The moving electrodes of a vacuum capacitor hang from one piece, which also serves as the innermost electrode. Heights are from its lower end.

- Four cans with 36 mm holes: their bottoms form a stack from 23.0 to 24.2 mm, flat on top out to 46.6 mm diameter. Centre them within 0.02 mm.
- A fixed can of 36.96 mm bore surrounds the piece over the lowest 21.5 mm at full overlap. Leave a gap of 0.48 to 0.50 mm.
- The shaft's end is 17.97 mm in diameter and 2 mm long, with a wider shoulder directly above it.
- A bellows, 32 mm outside, stands round the shaft from 2 mm upwards and needs 0.5 mm of clearance.
- 12 kV peak to the fixed can; high vacuum; joined in a furnace at about 800 °C.
- Yearly need: 3,000.

Everything here is concentric, and the outside works as an electrode, so the piece is turned from oxygen-free copper.

It becomes a deep well with a flange at its mouth. The core is 35.97 mm outside: the cans slide on with 0.03 mm of play, and the gap to the fixed can is 0.495 mm. The well is 33.5 mm in diameter, which leaves 0.75 mm round the bellows and a core wall of 1.2 mm. Housing the bellows inside saves the 24 mm it would need if it stood on top.

The 2 mm floor has an 18 mm hole for the shaft's end, whose shoulder rests on it. The flange starts at 24.2 mm, on top of the can stack. It is 46 mm across, so it stays on the flat of the uppermost can. The core's lower edge and both upper flange edges are rounded to 1 mm for the field.

The part in FreeCAD (millimetres):

```python
"""Carrier. z = 0 is the well's floor, 2 mm above the piece's lower end."""

import FreeCAD as App
import Part
from FreeCAD import Vector

PILOT_PLAY = 0.03
FIELD_R = 1
CANS = 9
CAN_T = 0.3
GAP = 0.48
CORE_D = 36
OVERLAP, TIP_GAP = 21.5, 1.5  # at most capacitance
CAN_D = {n: CORE_D + 2 * n * (GAP + CAN_T) for n in range(1, CANS + 1)}
CAN_H = {n: OVERLAP + TIP_GAP + (n + 1) // 2 * CAN_T for n in CAN_D}  # the bottoms lie on each other, the rims are level
CARRIER_D, CARRIER_T, WELL_D, WELL_FLOOR, SOCKET_D = 46, 2, 33.5, 2, 18
CARRIER_Z = CAN_H[CANS - 1] - WELL_FLOOR


def rod(d, z0, z1):
    """A cylinder on the axis, from z0 up to z1."""
    return Part.makeCylinder(d / 2, z1 - z0, Vector(0, 0, z0))


def rims(body, *places):
    """The round edges at these (diameter, height)."""
    circles = [e for e in body.Edges if isinstance(e.Curve, Part.Circle)]
    return [e for e in circles for d, z in places if abs(2 * e.Curve.Radius - d) < 0.1 and (e.Curve.Center - Vector(0, 0, z)).Length < 0.01]


top = CARRIER_Z + CARRIER_T
carrier = rod(CORE_D - PILOT_PLAY, -WELL_FLOOR, CARRIER_Z)
carrier = carrier.fuse(rod(CARRIER_D, CARRIER_Z, top))
carrier = carrier.cut(rod(WELL_D, 0, top))
carrier = carrier.cut(rod(SOCKET_D, -WELL_FLOOR - 1, top)).removeSplitter()
carrier = carrier.makeFillet(FIELD_R, rims(carrier, (CORE_D, -WELL_FLOOR), (CARRIER_D, top), (WELL_D, top)))

result = carrier
Part.show(result)
```
